- Bridges the gap between two roller lanes, so that an empty wooden pallet can be pushed across. Three lie side by side in each gap.
- Datum: the middle of the gap, and the floor.
- Lane rails: inner faces 247.5 mm to either side. On one side a chain guard comes to within 234 mm of the middle.
- Roller tops: 300 mm high, with a 3 mm chamfer at the rollers' ends. The pallet must not catch on the way over.
- Posts: M6 threads 209.5 mm to either side, tops 286 mm high.
- Load: a 19 kg pallet, in the worst case resting on one bar alone.
- Rubbed by bare wood about a thousand times a week; 240 pieces a year.

A stock flat of 20 × 12 mm in S235 is all this takes. On its posts its top lies at 298 mm, 2 mm under the rollers, so a pallet that leaves them can't butt against it. On the far side the rollers' chamfers start at 297 mm, 1 mm under the bar's top, and lift the pallet back up.

With the whole pallet on one bar, 186 N in the middle of 419 mm gives 19.5 N m. That is 41 MPa and half a millimetre of sag.

Nothing may stand up from the sliding face, so each screw head sits in an 11 mm counterbore and ends 1 mm below the surface. About 4 mm of steel is left under the head.

The bar is 463 mm long and ends 2.5 mm short of the chain guard. It is the same at both ends and can't be fitted the wrong way round. I zinc-plate it, since a thick coat of powder would soon be scraped off by the wood.

The model, in OpenSCAD:

```openscad
// Slide bar, along X. The origin is the middle of its sliding face, 298 mm over the floor.

$fn = 96;

eps = 0.01;

CLEAR_M6 = 6.6;  // ISO 273, medium

LANE_XS = [for (k = [-1, 0, 1]) -500 + k * 1385];
LANE_GAP = 890;
LANE_OUT = 38;
SLIDE_BAR = [20, 12];
LANES_APART = LANE_XS[1] - LANE_XS[0] - LANE_GAP;

wide = SLIDE_BAR[0];
high = SLIDE_BAR[1];
half = LANES_APART / 2;

// A half section of [radius, z], revolved about Z.
module turned(profile) {
    rotate_extrude() polygon(profile);
}

module block(x0, x1, y0, y1, z0, z1) {
    translate([x0, y0, z0]) cube([x1 - x0, y1 - y0, z1 - z0]);
}

difference() {
    block(16 - half, half - 16, -wide / 2, wide / 2, -high, 0);
    for (x = [LANE_OUT - half, half - LANE_OUT])
        translate([x, 0, 0])
            turned([
                [0, -high - eps], [CLEAR_M6 / 2, -high - eps], [CLEAR_M6 / 2, -8],
                [5.5, -6.7], [5.5, eps], [0, eps]
            ]);
}
```
